- Carries four M8 studs on which a battery's main fuse and shunt are bolted, at 19.2 V and 280 A.
- Datum: the middle of the studs, on the plane where the copper bars lie; x right, y up, z forward to the cells, in mm.
- Studs: x ±14.5, y ±30.5, standing 16 rearward. Forward of the plane each has a collar of 15 x 3, then a 16 mm hexagon head 3.5 thick. The bars on them are 25 wide.
- Mounting: two M4 threads in faces at z 52.05, at x -40.9, y -22.7 and 37.3.
- When the case shuts, bars with 11 mm holes must find the lower studs blind. The play of all parts together can bring them up to 1.3 out of place.
- Nuts are tightened to about 12 N m, still to be tested.
- Room: a feed bar fills x below -33.8 up to z 27; the housing wall is at x 41. At the mounting plane, x -54 and y ±48 are free.
- Warm, sealed case. Yearly need: 30,000.

The studs must be insulated from each other and held in place, so I mould the holder round them in glass-filled, flame-retardant nylon.

- **Studs:** 1.5 of plastic covers each hexagon head and stops it turning. The collars end flush with the face, so the nuts clamp metal on metal and creep of the nylon can't loosen the joint.
- **Body:** an open box with 3 mm walls bridges the depth to the mounting faces.
- **Foot:** both screws sit on one side, so three gussets tie the foot to the box. They end short of the feed bar. A nut's 12 N m puts 12 / 0.06 = 200 N on each screw, as these are 60 apart.
- **Screw holes of 4.3:** they allow only 0.15 of play each way, because the bars have just 1.5 round each stud.
- **Barrier:** a rib 2.2 thick stands in the 4 mm between the plus and minus bars. It is 20 high, 4 more than the studs. Beside the lower bars, a rib that thick spoils the blind fit: it leaves each bar only 0.9 to the side, and 0.4 at root fillets, where 1.3 is needed, so a bar can land on it and keep the case from shutting. From y -15 downward the barrier is therefore only 1.2 thick at the root and 0.8 at the end, with no root fillets; this leaves 2 - 0.6 = 1.4.

CAD program (build123d, mm):

```python
"""Fuse holder."""

from math import radians, sin, tan
from build123d import *

def slope(degrees):
    return tan(radians(degrees))


RIGHT = (1, 0, 0)
REAR = (0, 1, 0)
UP = (0, 0, 1)
DOWN = (0, 0, -1)
POWER_BOLT_L = 16
ROOT_R = 0.8
STEP_R = 1
WALL_R = 1.5
MOULDED_R = 0.5
SHARP = sin(radians(20))
HEIGHT = 322
BOTTOM = 4
MIDDLE = BOTTOM + HEIGHT / 2
COVER_X = 270.5
CELL_L = 173.9
CELL_T = 71.7
CELL_H = 204.6
CELL_COUNT = 6
CELL_GAP = 2.8
FILM_T = 0.5
CELL_PITCH = CELL_T + CELL_GAP
CELL_X = [(k - (CELL_COUNT - 1) / 2) * CELL_PITCH for k in range(CELL_COUNT)]
CELL_Y, CELL_Z = 94, 20
CELL_MIDDLE = CELL_Z + CELL_H / 2
ROW_END = CELL_X[-1] + CELL_T / 2
PLATE_GRID = (41.5, 40)
PLATE_L = CELL_L + 2 * FILM_T
PLATE_FACE = ROW_END + FILM_T
SCREW_LINE = 7
PLATE_REAR = CELL_Y + PLATE_L / 2
PLATE_X = PLATE_FACE + SCREW_LINE
STANDOFF_Y = PLATE_REAR + 2.5
STANDOFF_Z = [CELL_MIDDLE + k * PLATE_GRID[1] for k in (-2, -0.5, 0.5, 2)]
CLOSE_HOLE = 4.3
PLUS_X, MINUS_X = COVER_X - 14.5, COVER_X + 14.5
FUSE_PITCH = 61
FUSE_Z = (MIDDLE - FUSE_PITCH / 2, MIDDLE + FUSE_PITCH / 2)
HOLDER_Y, HOLDER_W, HOLDER_H, HOLDER_WALL, HOLDER_FOOT, HOLDER_PAD = 236, 58, 94, 3, 4.5, 1.5
HOLDER_SCREW_Z, HOLDER_FOOT_W = STANDOFF_Z[2:], 26
HOLDER_GUSSETS, GUSSET_H, HOLDER_RIB_T, BARRIER_H = (-35, -5, 25), 18, 2.2, 20
BARRIER_END, BARRIER_STEP, BARRIER_THIN = HOLDER_H / 2 - 2, -15, 1.2  # below the step the barrier is thin, for the blind fit of the lower bars
FUSE_STUDS = [(x, z) for x in (PLUS_X, MINUS_X) for z in FUSE_Z]
STUD_COLLAR = 15
STUD_AF = 16
STUD_HEAD = 3.5
STUD_COVER = 1.5


def seat(at, way):
    """The plane through a point that faces one way."""
    return Plane(at, x_dir=REAR if way[0] else RIGHT, z_dir=way)


def oblong(w, h, r=0):
    with BuildSketch(mode=Mode.PRIVATE) as outline:
        RectangleRounded(w, h, r) if r else Rectangle(w, h)
    return outline.sketch


def drafted(outline, plane, depth, angle=0, end_r=0):
    """An outline, laid on a plane and extruded; it narrows by the angle, and the edges of its far end are rounded."""
    with BuildPart(mode=Mode.PRIVATE) as feature:
        extrude(outline, depth, dir=UP)
        if angle:
            draft(feature.faces().sort_by(Axis.Z)[1:-1], Plane.XY, angle)
        if end_r:
            fillet(feature.faces().sort_by(Axis.Z)[-1].edges(), end_r)
    return plane.location * feature.solid()


def pad(at, way, w, h, depth, r=0, draft=0, end_r=0):
    return drafted(oblong(w, h, r), seat(at, way), depth, draft, end_r)


def rod(at, way, d, depth, draft=0, end_r=0):
    """A round feature; it narrows by the draft, or widens if that is negative."""
    plane = seat(at, way)
    feature = Solid.make_cone(d / 2, d / 2 - depth * slope(draft), depth, plane) if draft else Solid.make_cylinder(d / 2, depth, plane)
    return feature.fillet(end_r, feature.edges().sort_by(Axis(at, way))[-1:]) if end_r else feature


def corners(part, hollow=True, among=None):
    """The sharp edges of a piece: its inside corners, or its outside ones."""
    sides = {edge: [] for edge in among or part.edges()}
    for face in part.faces():
        for edge in face.edges():
            if edge in sides:
                sides[edge].append((face.normal_at(edge @ 0.5), edge % 0.5))
    turns = {edge: faces[0][0].cross(faces[-1][0]).dot(faces[0][1]) for edge, faces in sides.items()}
    return ShapeList(edge for edge in part.edges() if (-1 if hollow else 1) * turns.get(edge, 0) > SHARP)


def blend(features, r=ROOT_R, mode=Mode.ADD, by=fillet):
    """Adds features to the piece in hand, or takes them from its hollow, with a fillet or a chamfer at their roots."""
    add(features, mode=mode)
    by(corners(Compound(solids()), mode == Mode.ADD, edges(Select.LAST)), r)


def hexagon(across_flats):
    with BuildSketch(mode=Mode.PRIVATE) as outline:
        RegularPolygon(across_flats / 2, 6, major_radius=False)
    return outline.sketch


HOLDER_DEPTH = HOLDER_Y - STANDOFF_Y
HOLDER_STUDS = [Plane((x - COVER_X, z - MIDDLE, 0), x_dir=REAR) for x, z in FUSE_STUDS]


def make_fuse_stud():
    """Its head is moulded in. The bar lies on its collar, so no plastic is in the clamped stack."""
    with BuildPart() as stud:
        add([shank(8, POWER_BOLT_L), rod((0, 0, 0), UP, STUD_COLLAR, HOLDER_WALL)])
        add(drafted(hexagon(STUD_AF), Plane.XY.offset(HOLDER_WALL), STUD_HEAD))
    return stud.part


def holder_inserts():
    return [plane.location * make_fuse_stud() for plane in HOLDER_STUDS]


def holder_room():
    with BuildPart(mode=Mode.PRIVATE) as room:
        add(pad((0, 0, HOLDER_DEPTH), DOWN, HOLDER_W - 2 * HOLDER_WALL + 2, HOLDER_H - 2 * HOLDER_WALL + 2, HOLDER_DEPTH - HOLDER_WALL, 3, 1, WALL_R))
        blend([drafted(hexagon(STUD_AF + 2 * STUD_COVER), plane.offset(HOLDER_WALL), STUD_HEAD + STUD_COVER, 1) for plane in HOLDER_STUDS], MOULDED_R, Mode.SUBTRACT)
    return room.part


def holder_gusset(v, rim):
    with BuildPart(mode=Mode.PRIVATE) as gusset:
        with BuildSketch(Plane.XZ.offset(-v)):
            Polygon((PLATE_X - COVER_X - 6, rim - 1), (1 - HOLDER_W / 2, rim - 1), (1 - HOLDER_W / 2, rim - GUSSET_H), align=None)
        extrude(amount=HOLDER_RIB_T, both=True)
        add(pad((-HOLDER_W / 2, v, rim), DOWN, HOLDER_W, HOLDER_RIB_T, rim, draft=0.75), mode=Mode.INTERSECT)
    return gusset.part


def turned(profile):
    """A round piece from its outline (radius, z), which runs from end to end."""
    with BuildPart(mode=Mode.PRIVATE) as piece:
        with BuildSketch(Plane.XZ):
            Polygon((0, profile[0][1]), *profile, (0, profile[-1][1]), align=None)
        revolve(axis=Axis.Z)
    return piece.part


def shank(d, length):
    return turned([(d / 2, 0), (d / 2, 0.1 * d - length), (0.4 * d, -length)])


rim, foot_x = HOLDER_DEPTH - HOLDER_PAD, PLATE_X - COVER_X
with BuildPart() as holder:
    add(pad((0, 0, rim), DOWN, HOLDER_W + 2, HOLDER_H + 2, rim, 2 + HOLDER_WALL, 1))
    blend(pad((foot_x + 4, 0, rim), DOWN, HOLDER_FOOT_W, HOLDER_H - 6, HOLDER_FOOT - HOLDER_PAD, 0, 1), STEP_R)
    blend([holder_gusset(v, rim) for v in HOLDER_GUSSETS], MOULDED_R)
    blend([*[rod((foot_x, z - MIDDLE, rim), UP, 11, HOLDER_PAD, 5) for z in HOLDER_SCREW_Z],
           pad((0, (BARRIER_END + BARRIER_STEP) / 2, 0), DOWN, HOLDER_RIB_T, BARRIER_END - BARRIER_STEP, BARRIER_H, draft=0.75)], MOULDED_R)  # barrier between fuse and shunt
    # the barrier's thin part has no root fillets; it starts 1 inside the wall, and runs 5 into the thick part
    add(pad((0, (BARRIER_STEP + 5 - BARRIER_END) / 2, 1), DOWN, BARRIER_THIN, BARRIER_STEP + 5 + BARRIER_END, BARRIER_H + 1, draft=0.5))
    add([holder_room(), *holder_inserts()], mode=Mode.SUBTRACT)
    add([rod((foot_x, z - MIDDLE, HOLDER_DEPTH), DOWN, CLOSE_HOLE, HOLDER_FOOT) for z in HOLDER_SCREW_Z], mode=Mode.SUBTRACT)

result = holder.part
```
